Two electrode cores stand side by side in a battery cell, and this part gathers their positive current, 157 A in all, and takes it to the pole. Positions are from the cell's centre, x along it, y across.

- Pole at x = 61.5, y = 0: flat aluminium flange 34 mm across, with a central pilot 8 mm across and 0.7 mm high, root radius 0.3. The part lies under it.
- From each core a bundle of bare aluminium foil, 1.03 mm thick, spans x = 26 to 66. It lies flat under the part from y = ±11.7 outwards and folds down at ±31.7.
- An insulating tape covers the pole joint from below, so nothing may stick out there.
- Room: x from 24 to 79, y within ±30.
- The same outline, turned round, must serve the negative pole. There a rubber plug and the filling stream come down at 30 mm from the centre, y = 0.

A flat stamping does the whole job: 1050 aluminium for conductivity, 1.2 mm thick, 48 x 52 mm, from x = 26 to 74. It overlaps each bundle by 14 mm across the cell, over the bundle's full 40 mm width, which leaves room for an ultrasonic weld.

The shared outline needs a gap where the filling stream comes down. A fork 16 mm deep and 16 mm wide opens at the inner end and surrounds that point on the negative side. It leaves 32 mm of width for the current from each core, so the density is 157 / (2 x 32 x 1.2) = 2.0 A/mm2, below the 2.3 I allow in aluminium.

An 8.6 mm hole clears the pilot and its root radius, so the plate lies flat on the flange for the laser weld. The pilot ends 0.5 mm short of the lower face. All outline corners have 3 mm radii, so that none cuts the foil.

The part in CadQuery (millimetres):

```python
"""Positive connector. The origin is the middle of its lower face, at x = 50, y = 0 from the cell's centre."""

import cadquery as cq

PITCH = 123
POST_R = 0.3
PILOT_D = 8
LINK_L, LINK_W, LINK_X, FORK_L, FORK_W, LINK_R = 48, 52, 50, 16, 16, 3
LINK_AL = 1.2
thickness = LINK_AL

# a wing for each core; on the negative side the filling stream passes between them
fork = (
    cq.Workplane("XY")
    .center(-LINK_L / 2, 0)
    .rect(2 * FORK_L, FORK_W)
    .extrude(thickness)
)

link = (
    cq.Workplane("XY")
    .rect(LINK_L, LINK_W)
    .extrude(thickness)
    .cut(fork)
    .edges("|Z")
    .fillet(LINK_R)
    .faces(">Z")
    .workplane(origin=(PITCH / 2 - LINK_X, 0, 0))  # takes the post's pilot
    .hole(PILOT_D + 2 * POST_R)
)

result = link
```
